This panel closes the front of a small toy car around its power switch. It is fitted before the body shell comes down. In mm: x from the centre line, y rearward, z up from the table.

- Gap in the shell: 30 wide at the bottom, 29 at the top; chassis edge rising forward from z 11.3 at y -45.2 to 14.6 at the face, headlight band above about z 30. The face lies near y -51.3.
- Switch lever: 2 wide, 1.5 high, at z 19.6, moving 1 each way from the centre and reaching y -53. It enters from behind. The switch body's front is at y -49.0, its top at z 21.8.
- Two posts at (±8.6, -43.3) end at z 15.2. The switch board lies above them at z 16.4, held by 2 mm screws.
- Two chassis buttresses at x ±12.8, up to z 22.4, front edge at y -48.5 there.
- A 30 N push on the nose must not reach the switch.
- White, to match the shell; 30,000 a year.

The push decides the back of this panel. A rib 1.2 mm thick crosses it at z 23, just over the switch, and runs back to y -45.6. Between the buttresses the moment is 30 x 25.6/4 = 192 N mm. On about 6 mm³ of rib alone that gives some 30 MPa, which ABS bears. The panel meets the buttresses after a few tenths of a millimetre. The gap to the switch body is of the same order, so whether it stays open under the full push is to be tested.

Two lugs, 1.2 mm thick, fill the space between posts and board, so the board's own screws hold the panel and no extra ones are needed.

The slot is 6.7 x 2.1 mm at its back. The lever sweeps 4 x 1.5, which leaves 0.3 mm above and below. The slot widens forward and ends in a 45° flare for a fingertip.

It is injection moulded in the shell's white ABS, so the colours match. The mould opens forward, along the slot; a slide forms the lugs' holes. A 0.3 mm gap to the shell on each side lets the shell slip down past it.

The part in CadQuery (millimetres):

```python
"""Nose panel. The panel between the two seams of the nose, with the switch's slot."""

import math
import cadquery as cq

DRAFT = 1
LEAN = math.tan(math.radians(DRAFT))
RIBS = [(-20, 0), (-20, 15), (-20, 30), (-20, 42), (-20, 52), (-20, 63), (-20, 75), (-19, 86), (-13, 90), (-4, 90), (5, 90), (14, 90), (19, 96),
        (20, 108), (20, 122), (20, 138), (20, 158), (20, 180)]
SKIN = [
    [(34, 0), (33.5, 11), (32, 20), (29.5, 28.5), (26.5, 35), (20.5, 37.5), (13, 40.5)],
    [(35, 0), (34.5, 11), (33.5, 20), (30, 28), (27, 35), (21, 38), (13, 40.5)],
    [(38, 0), (37.5, 11), (36.5, 19.5), (32, 27.5), (28, 35), (21.5, 38.5), (13, 41)],
    [(41.5, 0), (40.5, 10.5), (40, 19.5), (35.5, 27), (29.5, 34.5), (22, 39), (13, 41.5)],
    [(42, 0), (41.5, 10), (41, 20), (38, 27.5), (31, 34), (22.5, 39.5), (13, 42)],
    [(39, 0), (38.5, 10), (38, 20), (37.5, 28.5), (31.5, 34), (23, 39.5), (13.5, 43)],
    [(35.5, 0), (35, 10), (34.5, 19.5), (34, 28.5), (31, 35), (23.5, 40), (14.5, 44.5)],
    [(33, 0), (32.5, 10), (32, 19), (31.5, 28), (29.5, 36), (24, 40), (15.5, 44)],
    [(31.5, 0), (31, 10), (30.5, 18.5), (30, 27.5), (28.5, 36), (24.5, 38), (15.5, 41)],
    [(32, 0), (31.5, 10), (31, 18), (30.5, 27), (29, 35), (24.5, 36), (15.5, 37.5)],
    [(33, 0), (32.5, 9.5), (31.5, 17.5), (31, 26.5), (29.5, 34), (24.5, 35), (15.5, 36)],
    [(33.5, 0), (32.5, 9.5), (31.5, 17.5), (31, 26), (29.5, 33.5), (25, 34.5), (16, 36)],
    [(34, 0), (33, 10), (32.5, 18), (32, 26), (30.5, 33.5), (26, 35), (16.5, 36.5)],
    [(36.5, 0), (36, 11), (35.5, 19.5), (34, 26.5), (32, 34.5), (27.5, 35.5), (16.5, 36.5)],
    [(40.5, 0), (40, 12), (39.5, 20.5), (36, 27), (32, 35), (29, 35.5), (16.5, 36)],
    [(40.5, 0), (40, 11.5), (39.5, 20), (35, 26), (30.5, 33), (28.5, 34), (16.5, 35)],
    [(37, 0), (36.5, 10.5), (35.5, 18.5), (33, 25), (30, 31.5), (27, 32.5), (16.5, 34)],
    [(35, 0), (34.5, 10), (33.5, 18), (32, 25), (30.5, 30.5), (26.5, 31.5), (16.5, 33.5)],
]
SKIN_TOP = (5, 46)  # where the ribs end, inside the canopy's opening
WALL = 1.6
PANEL_STEP = 0.5  # bonnet, doors and deck lie this far under the wings
SCOOP_DEPTH = 2.4
SCOOP_FRONT, SCOOP_REAR = (-15, 4), (19, 12)  # y over which the door's scoop deepens
SCOOP_SILL_SLOPE = -0.15
SCOOP_INSIDE = ((3, 16), (41, 27))
DECK_INSIDE = ((34, 40), (19, 12))  # y and x over which the inside follows the sunk deck, through which the shell is filled
CANOPY_Z = 35  # top of the cut that shapes the nose's face
BAND_PLANE = cq.Plane((0, -44, 31), (1, 0, 0), (0, -1, 1))  # the headlight band is drawn looking down on the nose at 45 degrees
BAND = [(3, -3), (10, -4.5), (17, -7), (21.5, -6), (25, -2), (27, 3), (27.5, 7.5), (26, 10.5), (22, 8.5), (16, 4.5), (9, 1), (3, 0.5)]
NOSE_PANEL_W = 29.4
SEAM = 0.15
SILL_Z = 5
BUMPER_Y, BUMPER_Z, BUMPER_SLOPE, SILL_CORNER = 45, 11.4, 0.48, 3.6  # the seam between shell and chassis steps up here and rises to each end
NOSE_CREASE_Y, NOSE_CREASE_Z, NOSE_FACE_R, NOSE_FACE_LEAN = -51.3, 22, 125, 6
SWITCH_Z, SWITCH_SLOT, SLOT_CHAMFER = 19.6, (7, 2.4), 0.5
PANEL_RIB_Z, PANEL_RIB_X, PANEL_RIB_Y = 23, 11.6, -45.6  # a rib across the nose panel's back: its height, its ends and its edge
EAR_W = 5.6
CLEAR_D = 2.3
BOSS_D = 4.2
RIB_T = 1.2
SLIDE_SWITCH_MID = 2.2  # height of the body's middle above the board
BOARD_T = 1
NOSE_Z, NOSE_POST = SWITCH_Z - SLIDE_SWITCH_MID - BOARD_T, (8.6, -43.3)
SWITCH_Y = -46.8


def mirrored(half):
    """A whole outline from its left half."""
    return half + [(-x, y) for x, y in reversed(half)]


def spline(points, steps, closed=False):
    """Points at even steps along the cubic B-spline of a control polygon."""
    spans = len(points) if closed else len(points) - 3
    points = [points[-1], *points, *points[:2]] if closed else points
    knots = list(range(-3, spans + 4)) if closed else [0] * 3 + list(range(spans + 1)) + [spans] * 3
    curve = []
    for step in range(spans * steps + (not closed)):
        t, k = step / steps, min(step // steps, spans - 1)
        d = points[k:k + 4]
        for r in (1, 2, 3):
            d = [d[i] + (d[i + 1] - d[i]) * ((t - knots[k + i + r]) / (knots[k + i + 4] - knots[k + i + r])) for i in range(4 - r)]
        curve.append(d[0])
    return curve


def surface(net, across, up, depth, closed=False):
    """Rows of points that lie depth(point) under the smooth surface of a control net."""
    rows = [spline(list(row), across, closed) for row in zip(*(spline(rib, up) for rib in net))]
    near = lambda k, count, ring=False: ((k - 1) % count, (k + 1) % count) if ring else (max(k - 1, 0), min(k + 1, count - 1))
    sunk = []
    for i, row in enumerate(rows):
        below, above = near(i, len(rows))
        sunk.append([])
        for j, point in enumerate(row):
            before, after = near(j, len(row), closed)
            sunk[i].append(point - (row[after] - row[before]).cross(rows[above][j] - rows[below][j]).normalized() * depth(point))
    return sunk


def hull(ribs, depth, up):
    """The solid whose two mirrored sides run through all ribs, flat above and below."""
    half = [[cq.Vector(r * math.sin(math.radians(a)), y - r * math.cos(math.radians(a)), z) for r, z in rib] for (y, a), rib in zip(RIBS, ribs)]
    rings = surface(half + [[cq.Vector(-p.x, p.y, p.z) for p in rib] for rib in half[-2:0:-1]], 3, up, depth, closed=True)
    for k, level in ((0, min), (-1, max)):
        z = level(p.z for p in rings[k])
        rings[k] = [cq.Vector(p.x, p.y, z) for p in rings[k]]
    left = cq.Face.makeSplineApprox([ring[:len(ring) // 2 + 1] for ring in rings], tol=0.02, minDeg=3)
    ends = [cq.Face.makeFromWires(cq.Wire.assembleEdges([edge, edge.mirror("YZ")])) for edge in left.Edges() if edge.Center().x > 1]
    return cq.Workplane(obj=cq.Solid.makeSolid(cq.Shell.makeShell([left, left.mirror("YZ"), *ends])))


def ramp(value, start, end):
    t = min(max((value - start) / (end - start), 0), 1)
    return t * t * (3 - 2 * t)


def scoop(p, sill, shoulder):
    """How deep the door is hollowed at a point of the skin."""
    return SCOOP_DEPTH * ramp(p.y, *SCOOP_FRONT) * ramp(p.y, *SCOOP_REAR) * ramp(p.z - SCOOP_SILL_SLOPE * p.y, *sill) * ramp(p.z, *shoulder)


def skin():
    """The car's upper body."""
    return hull([rib + [SKIN_TOP] for rib in SKIN], lambda p: 0, 5)


def room(depth=WALL):
    """The inside of the upper body."""
    deck = lambda p: PANEL_STEP * ramp(p.y, *DECK_INSIDE[0]) * ramp(abs(p.x), *DECK_INSIDE[1])
    return hull([rib + [SKIN_TOP] for rib in SKIN], lambda p: depth + scoop(p, *SCOOP_INSIDE) + deck(p), 5)


def band_prism():
    """The headlight band, a smooth closed curve inside its control polygon."""
    corners = mirrored(BAND)
    middle = lambda a, b: ((a[0] + b[0]) / 2, (a[1] + b[1]) / 2)
    band = cq.Workplane(BAND_PLANE).workplane(offset=-12)
    for a, b, c in zip(corners[-1:] + corners, corners, corners[1:] + corners[:1]):
        band = band.bezier([middle(a, b), b, middle(b, c)])
    return band.wire().extrude(40)


def nose_prism(grow):
    """The gap in the shell under the headlight band, which the nose panel fills."""
    half = [(NOSE_PANEL_W / 2 + grow + 0.3, -26), (NOSE_PANEL_W / 2 + grow - 0.2, -1.5)]
    return cq.Workplane(BAND_PLANE).workplane(offset=-12).polyline(mirrored(half)).close().extrude(40)


def above_seam():
    """All that lies above the shell's lower edge."""
    half = [(BUMPER_Y - SILL_CORNER, SILL_Z), (BUMPER_Y - 0.15, SILL_Z + SILL_CORNER),
            (BUMPER_Y, BUMPER_Z), (BUMPER_Y + 35, BUMPER_Z + 35 * BUMPER_SLOPE), (BUMPER_Y + 35, 80)]
    return cq.Workplane("YZ").polyline(mirrored(half)).close().extrude(70, both=True)


def post(x, y, d, root, tip):
    """A round boss or core pin with draft, d across at its tip."""
    return cq.Solid.makeCone(d / 2, d / 2 + abs(tip - root) * LEAN * 0.7, abs(tip - root), cq.Vector(x, y, tip), cq.Vector(0, 0, root - tip))


def before_face(depth):
    """All that lies ahead of the nose's nearly upright face, when that is set back by depth."""
    section = [(NOSE_CREASE_Y + depth - ahead + (z - NOSE_CREASE_Z) * math.tan(math.radians(NOSE_FACE_LEAN)), z)
               for ahead, z in ((0, BUMPER_Z), (0, CANOPY_Z), (9, CANOPY_Z), (9, BUMPER_Z))]
    axis_y = NOSE_CREASE_Y + NOSE_FACE_R
    return (
        cq.Workplane("YZ")
        .polyline(section).close()
        .revolve(20, (axis_y, 0), (axis_y, 1))
        .rotate((0, axis_y, 0), (0, axis_y, 1), -10)
    )


def flared_slot(plane, width, height, depth, flare):
    """A slot with rounded corners that widens by flare to each side over its depth."""
    start, end = [cq.Sketch().rect(width + 2 * grow, height + 2 * grow).vertices().fillet(0.2 + grow) for grow in (0, flare)]
    return cq.Workplane(plane).placeSketch(start, end.moved(cq.Location(cq.Vector(0, 0, depth)))).loft(ruled=True)


x, y = NOSE_POST
lug_end, lug_root = y + BOSS_D / 2 + 0.3, NOSE_CREASE_Y + 0.4
lugs = (  # they lie between the nose board and its posts
    cq.Workplane("XZ", origin=(x, lug_end, NOSE_Z - RIB_T / 2))
    .rect(EAR_W - 0.08, RIB_T - 0.08)
    .workplane(offset=lug_end - lug_root)
    .rect(EAR_W + 0.12, RIB_T + 0.12)
    .loft(ruled=True)
    .cut(post(x, y, CLEAR_D, NOSE_Z - 2, NOSE_Z + 1))
    .mirror("YZ", union=True)
)
beam = (  # it carries a push on the nose past the switch to the chassis's buttresses
    cq.Workplane("XZ", origin=(0, PANEL_RIB_Y, PANEL_RIB_Z))
    .rect(2 * PANEL_RIB_X - 0.05, RIB_T - 0.05)
    .workplane(offset=PANEL_RIB_Y - NOSE_CREASE_Y)
    .rect(2 * PANEL_RIB_X + 0.1, RIB_T + 0.1)
    .loft(ruled=True)
    .intersect(room())
    .cut(before_face(WALL / 2))
)
slot_plane = cq.Plane((0, SWITCH_Y - 2.4, SWITCH_Z), (1, 0, 0), (0, -1, 0))
chamfer_plane = cq.Plane((0, NOSE_CREASE_Y + SLOT_CHAMFER, SWITCH_Z), (1, 0, 0), (0, -1, math.tan(math.radians(NOSE_FACE_LEAN))))
panel = (
    skin()
    .intersect(nose_prism(-2 * SEAM))
    .intersect(above_seam())
    .cut(band_prism())
    .cut(before_face(0))
    .cut(room(WALL + 0.2).cut(before_face(WALL)))
    .union(lugs)
    .union(beam)
    .cut(flared_slot(slot_plane, SWITCH_SLOT[0] - 0.3, SWITCH_SLOT[1] - 0.3, 6, 6 * math.tan(math.radians(3))))
    .cut(flared_slot(chamfer_plane, SWITCH_SLOT[0] - 0.4, SWITCH_SLOT[1] - 0.4, 2, 2))
)

result = panel
```
